Where a small gas tube enters the round steel body of a vacuum drive, this part closes and stiffens the joint.

- Tube: 316 stainless, 6.35 mm outside, 0.9 mm wall, standing square on the body.
- Body: 304, 53.5 mm in diameter, with a flat-bottomed round seat of 12 mm, 25 mm from the body's axis.
- Both joints are welded and must be helium-tight, with 1 bar outside and vacuum inside.
- The tube gets side loads when a spanner turns the fitting at its end.
- Keep within 12 mm above the seat's floor; a nut sits there.
- Needed: 200 a year.

Both neighbours are austenitic stainless steel, so the collar is 304 and welds to each without filler trouble. It is a small ring, turned, drilled and parted from bar.

The foot is 11.9 mm across and drops into the 12 mm seat. It is 1.4 mm high. On the round body the seat is 1.75 mm deep along the body and 1.07 mm across it, so the foot's edge stays near the surface all round and the weld can follow it.

Above the foot a hollow blend of 2.3 mm radius leads up to the tube. It spreads a side load into the wide foot instead of bending the tube at a sharp corner. At the top only 0.4 mm of wall is left round the 6.5 mm bore, a thin lip that melts into the tube with little heat. The whole collar is 3.7 mm high, well below the nut.

CAD program (FreeCAD, mm):

```python
"""Stub collar."""

import FreeCAD as App
import Part
from FreeCAD import Vector

COLLAR_D = 11.9
COLLAR_FOOT = 1.4
COLLAR_BLEND = 2.3
COLLAR_BORE = 6.5


def band(d0, d1, z, wide):
    """A plain ring."""
    outside = Part.makeCylinder(max(d0, d1) / 2, wide, Vector(0, 0, z))
    bore = Part.makeCylinder(min(d0, d1) / 2, wide, Vector(0, 0, z))
    return outside.cut(bore)


collar = band(COLLAR_BORE, COLLAR_D, 0, COLLAR_FOOT + COLLAR_BLEND)
collar = collar.cut(Part.makeTorus(COLLAR_D / 2, COLLAR_BLEND, Vector(0, 0, COLLAR_FOOT + COLLAR_BLEND)))

result = collar
Part.show(result)
```
